A cave rover walks on legs, and each leg ends in this elastic part, which grips rock and softens the landing. Measured from the wheel's axis along the leg, the ground is met at 203 mm. The leg carries a rigid holder 27 mm wide: a round tip of 16.2 mm radius centred at 159.5 mm, with flanks that spread by 20 degrees on each side down to 137 mm. The holder is split at mid-width and has three dovetail slots, 16.6 mm long, 1.9 mm deep and 4.1 mm wide at the neck: at the tip and at (±18.8, 155.3) on the flanks. Standing load is 45 N, and a step brings 1.2 J. Basalt is sharp, wet and -10 to 40 °C. With spares aside, 40 are used a year.

The foot has to be soft in depth yet tough at the surface. I mould it in rubber of 90 Shore A and let its shape give the softness: a solid block this hard would hardly yield.

Paired radial webs, 18 degrees apart, join an inner band to the tread. They are 1.2 mm thick at the faces and about 1.7 mm in the middle, since one degree of draft from each side lets the two-part mould open. Cell corners are rounded by 0.5 mm. I estimate 1 mm of give when standing and 12 mm in a step; both are to be tested.

The tread is an arc of 41.5 mm radius over ±50 degrees, so the foot rolls as the leg swings over. Ten ribs, 2 mm high, bite into the rock.

Inside, the foot follows the holder's outline. Three dovetail keys, 3.5 mm at the neck and 16 mm long, are trapped when the holder's halves close.

The model, in build123d:

```python
"""Foot."""

import math
from build123d import *

STAR_T = 16
STRIP = 4.5
ARCH_CENTRE, ARCH_FLANK, ARCH_BASE = 159.5, 20, 137
ARCH_HOLDER = 16.2
FOOT_SCREWS = [(-12.5, 142), (12.5, 142), (0, 163.5)]
FOOT_W = 27
TREAD_CENTRE, TREAD_R, TREAD_SPAN, TREAD_RIBS, RIB_H = 161.5, 39.5, 50, 10, 2
TAIL_T, FLANK_BULGE, BAND_T = 1.6, (30.8, 165), 2.4
CUSHION_CORE = (163, 17.5)  # centre and radius of the thick inner band
WEB_T, WEB_STEP, WEB_PAIRS, WEB_SPLAY = 1.2, 18, 11, (2, 1.2)
FOOT_DRAFT, CELL_CORNER = 1, 0.5  # from the middle to each side
TAIL_WEBS = [((19, 153), (32, 157)), ((20, 153), (31, 148))]
DOVETAIL = (3.5, 5.5, 1.6, 0.5)  # neck, tip, depth, corner


def polar(r, angle):
    return r * math.cos(math.radians(angle)), r * math.sin(math.radians(angle))


def outline(*steps):
    """A face through corners (x, y); ((x, y), (x, y)) is an arc through the first point to the second."""
    edges, here = [], steps[0]
    for step in [*steps[1:], steps[0]]:
        end = step[1] if isinstance(step[0], tuple) else step
        if math.dist(here, end) > 1e-6:
            edges.append(Edge.make_three_point_arc(here, *step) if end is not step else Edge.make_line(here, end))
        here = end
    face = Face(Wire(edges))
    return face if face.normal_at().Z > 0 else -face


def rounded(*corners):
    """A face through corners (x, y) or (x, y, radius)."""
    steps = []
    for a, b, c in zip(corners[-1:] + corners[:-1], corners, corners[1:] + corners[:1]):
        if len(b) == 2:
            steps.append(b)
            continue
        p = Vector(b[:2])
        u, v = (Vector(a[:2]) - p).normalized(), (Vector(c[:2]) - p).normalized()
        half = math.radians(u.get_angle(v)) / 2
        start, mid, end = p + u * (b[2] / math.tan(half)), p + (u + v).normalized() * (b[2] / math.sin(half) - b[2]), p + v * (b[2] / math.tan(half))
        steps += [(start.X, start.Y), ((mid.X, mid.Y), (end.X, end.Y))]
    return outline(*steps)


def both_sides(*corners):
    return (*corners, *((-c[0], *c[1:]) for c in corners[::-1] if c[0]))


def on_level(z, face):
    return face.moved(Location((0, 0, z)))


def arch_half(radius, y):
    return radius / math.cos(math.radians(ARCH_FLANK)) + (ARCH_CENTRE - y) * math.tan(math.radians(ARCH_FLANK))


def arch(radius, base=ARCH_BASE):
    """The outline of a leg's end: a round tip and two flanks."""
    x, y = polar(radius, ARCH_FLANK)
    return outline((arch_half(radius, base), base), (x, ARCH_CENTRE + y), ((0, ARCH_CENTRE + radius), (-x, ARCH_CENTRE + y)), (-arch_half(radius, base), base))


def dovetails(play=0):
    """The three keys between foot and holder: one at the tip, one on each flank."""
    neck, tip, depth, corner = DOVETAIL
    key = rounded(*both_sides((tip / 2 + play, -depth - play, corner), (neck / 2 + play, 0), (neck / 2 + play, 1)))
    middle = (ARCH_CENTRE + FOOT_SCREWS[0][1]) / 2 + STRIP
    return [Pos(0, ARCH_CENTRE + ARCH_HOLDER) * key, *(Pos(s * arch_half(ARCH_HOLDER, middle), middle) * Rot(0, 0, s * (ARCH_FLANK - 90)) * key for s in (-1, 1))]


def tread_point(radius, angle):
    x, y = polar(radius, 90 - angle)
    return x, TREAD_CENTRE + y


def tread():
    """The tread's zigzag from right to left: ribs at both ends, grooves between."""
    steps = 2 * (TREAD_RIBS - 1)
    return [tread_point(TREAD_R + RIB_H * (1 - k % 2), TREAD_SPAN * (1 - 2 * k / steps)) for k in range(steps + 1)]


def web(a, b):
    side = (Vector(b) - Vector(a)).normalized().cross(Vector(0, 0, 1)) * (WEB_T / 2)
    return outline(*((p.X, p.Y) for p in (Vector(a) + side, Vector(b) + side, Vector(b) - side, Vector(a) - side)))


def blunted(cell):
    """A cell of the foot with its corners rounded."""
    return Face(cell.outer_wire().offset_2d(-CELL_CORNER, Kind.INTERSECTION).offset_2d(CELL_CORNER, Kind.ARC))


tail, (bx, by) = arch_half(ARCH_HOLDER, ARCH_BASE) + TAIL_T, FLANK_BULGE
ribs = tread()
skin = outline((tail, ARCH_BASE), ((bx, by), ribs[0]), *ribs[1:], ((-bx, by), (-tail, ARCH_BASE)))
(cx, cy), low = tread_point(TREAD_R - BAND_T, TREAD_SPAN + 3), ARCH_BASE + 9
room = outline((tail, low), ((bx - TAIL_T, by), (cx, cy)), (tread_point(TREAD_R - BAND_T, 0), (-cx, cy)), ((TAIL_T - bx, by), (-tail, low)))
with BuildSketch() as cells:
    add(room)
    add(arch(ARCH_HOLDER + TAIL_T), mode=Mode.SUBTRACT)
    with Locations((0, CUSHION_CORE[0])):
        Circle(CUSHION_CORE[1], mode=Mode.SUBTRACT)
    with Locations((0, TREAD_CENTRE)), PolarLocations(0, WEB_PAIRS, -WEB_STEP * (WEB_PAIRS - 1) / 2, WEB_STEP * WEB_PAIRS):
        add([web((s * WEB_SPLAY[0], ARCH_HOLDER), (s * WEB_SPLAY[1], TREAD_R)) for s in (-1, 1)], mode=Mode.SUBTRACT)
    add([web((s * a[0], a[1]), (s * b[0], b[1])) for a, b in TAIL_WEBS for s in (-1, 1)], mode=Mode.SUBTRACT)
with BuildPart() as foot:
    extrude(skin, FOOT_W / 2, taper=FOOT_DRAFT)
    for cell in cells.faces().filter_by(lambda face: face.area > 4):
        extrude(on_level(FOOT_W / 2, blunted(cell)), -FOOT_W / 2, taper=FOOT_DRAFT, mode=Mode.SUBTRACT)
    extrude(arch(ARCH_HOLDER, ARCH_BASE - 1), FOOT_W / 2, mode=Mode.SUBTRACT)
    extrude(dovetails(), STAR_T / 2)
    mirror(about=Plane.XY)

result = foot.part
```
